- Rear cap of a robot's main camera, with the socket for its only cable.
- Datum: the centre of the camera case's rear face.
- The case is 52 mm wide and 56 high, open at the rear, with M3 threads 8 deep at 21 mm to each side and 23 up and down.
- Socket: M12x1.5 thread, 8 long, with a 17 mm flange. Its soldered wires need room behind it, open to the case.
- The plug is 18 mm in diameter and 39 long, and its end stands 42 from the face that the socket sits on. The cable runs down to a pan head below the camera, and should stay short and close to it.
- The camera tilts 90° up and down.
- Rain; 12 a year.

A socket straight out of the back would make the cable stand off and swing wide as the camera tilts. I slope the cap's underside instead, so that the plug points 63° below the horizontal and the cable needs only a short loop. With the camera level, the slope also keeps rain from standing in the socket.

The cap is milled from 6061. It is 52 mm wide and 58 high, a 1 mm lip over the case at top and bottom, and about 33 deep at the socket. Below the slope it thins to under 9 mm, which gives the plug its room. A stepped pocket, 28 mm wide, opens from the case to the socket's rear for the soldered wires.

Four M3 screws hold it. Their heads sit in deep counterbores with 4.5 mm of metal beneath, so the same 10 mm screws serve the thick and thin ends. Liquid gasket seals the joint, and the cap is painted.

CAD program (build123d, mm):

```python
"""Camera back."""

import math
from build123d import *

X, Y, Z = Vector(1, 0, 0), Vector(0, 1, 0), Vector(0, 0, 1)
STANDING = (Align.CENTER, Align.CENTER, Align.MIN)


def polar(r, angle, centre=(0, 0)):
    return (centre[0] + r * math.cos(math.radians(angle)), centre[1] + r * math.sin(math.radians(angle)))


def grid(us, vs):
    return [(u, v) for u in us for v in vs]


def both(v):
    return (-v, v)


CLEAR = {3: 3.4, 4: 4.5, 5: 5.5, 6: 6.6, 8: 9, 10: 11, 12: 12.5, 16: 16.5}
COUNTERBORE = {3: 6.5, 4: 8.2, 5: 9.8, 6: 11, 8: 15}
MAIN_CASE = (52, 56)
MAIN_CASE_HOLES = grid(both(21), both(23))
CAMERA_PLUG = (-23, -3)
CAMERA_PLUG_ANGLE = 63


def at_x(x, spots):
    return [(x, y, z) for y, z in spots]


def frame(origin, z=Z, x=None):
    z = Vector(z)
    return Location(Plane(origin, x_dir=x or (Y if abs(z.X) > 0.9 else X), z_dir=z))


def drilled(d, points, out, depth):
    """Holes into a face that looks toward out."""
    with Locations(*[frame(p, -out) for p in points]):
        Cylinder(d / 2, depth, align=STANDING, mode=Mode.SUBTRACT)


def counterbored(m, points, out, sunk, depth):
    drilled(CLEAR[m], points, out, depth)
    drilled(COUNTERBORE[m], points, out, sunk)


def block(xs, ys, zs, radius=0, along=Axis.Z, mode=Mode.ADD):
    """A block between limits, its edges along one axis rounded."""
    solid = Solid.make_box(xs[1] - xs[0], ys[1] - ys[0], zs[1] - zs[0], Plane((xs[0], ys[0], zs[0])))
    add(solid.fillet(radius, solid.edges().filter_by(along)) if radius else solid, mode=mode)


def pocket(xs, ys, zs, radius=0, along=Axis.Z):
    block(xs, ys, zs, radius, along, Mode.SUBTRACT)


def outline(*corners):
    """A face through corners (x, y) or (x, y, radius)."""
    with BuildSketch() as sketch:
        points = [c[:2] for c in corners]
        turning = sum(a[0] * b[1] - a[1] * b[0] for a, b in zip(points, points[1:] + points[:1]))
        Polygon(*(points if turning > 0 else points[::-1]), align=None)
        for c in corners:
            if len(c) == 3:
                fillet(sketch.vertices().sort_by_distance((*c[:2], 0))[0], c[2])
    return sketch.sketch


def slab(sketch, z0, z1, mode=Mode.ADD, plane=Plane.XY):
    extrude(plane.offset(z0) * sketch, z1 - z0, dir=plane.z_dir, mode=mode)


def across(sketch, y0, y1, mode=Mode.ADD):
    """Extrudes a side view (x, z) from y0 to y1."""
    slab(sketch, -y1, -y0, mode, Plane.XZ)


def on_camera_back():
    u, v = polar(1, 180 + CAMERA_PLUG_ANGLE)
    return frame((CAMERA_PLUG[0], 0, CAMERA_PLUG[1]), (u, 0, v), Y)


def point(place, p=(0, 0, 0)):
    return [round(v, 3) for v in (place * Pos(*p)).position]


def way(place, v=Z):
    return [round(c, 5) for c in (place * Pos(*v)).position - place.position]


half, high, socket = MAIN_CASE[0] / 2, MAIN_CASE[1] / 2 + 1, on_camera_back()
low, top = (polar(r, 90 + CAMERA_PLUG_ANGLE, CAMERA_PLUG) for r in (-16, 12))
with BuildPart() as back:
    across(outline((0, -high), (low[0], -high), (*low, 4.2), (*top, 2), (-21, high, 8), (0, high)), -half, half)
    for depth, roof in ((25, 14), (20.5, 20)):
        pocket((-depth, 0), both(14), (3, roof), 4.2, Axis.X)
    drilled(12, [point(socket, (0, 0, 0.1))], Vector(way(socket)), 11)
    counterbored(3, at_x(-32, MAIN_CASE_HOLES), -X, 27.5, 32)

result = back.part
```
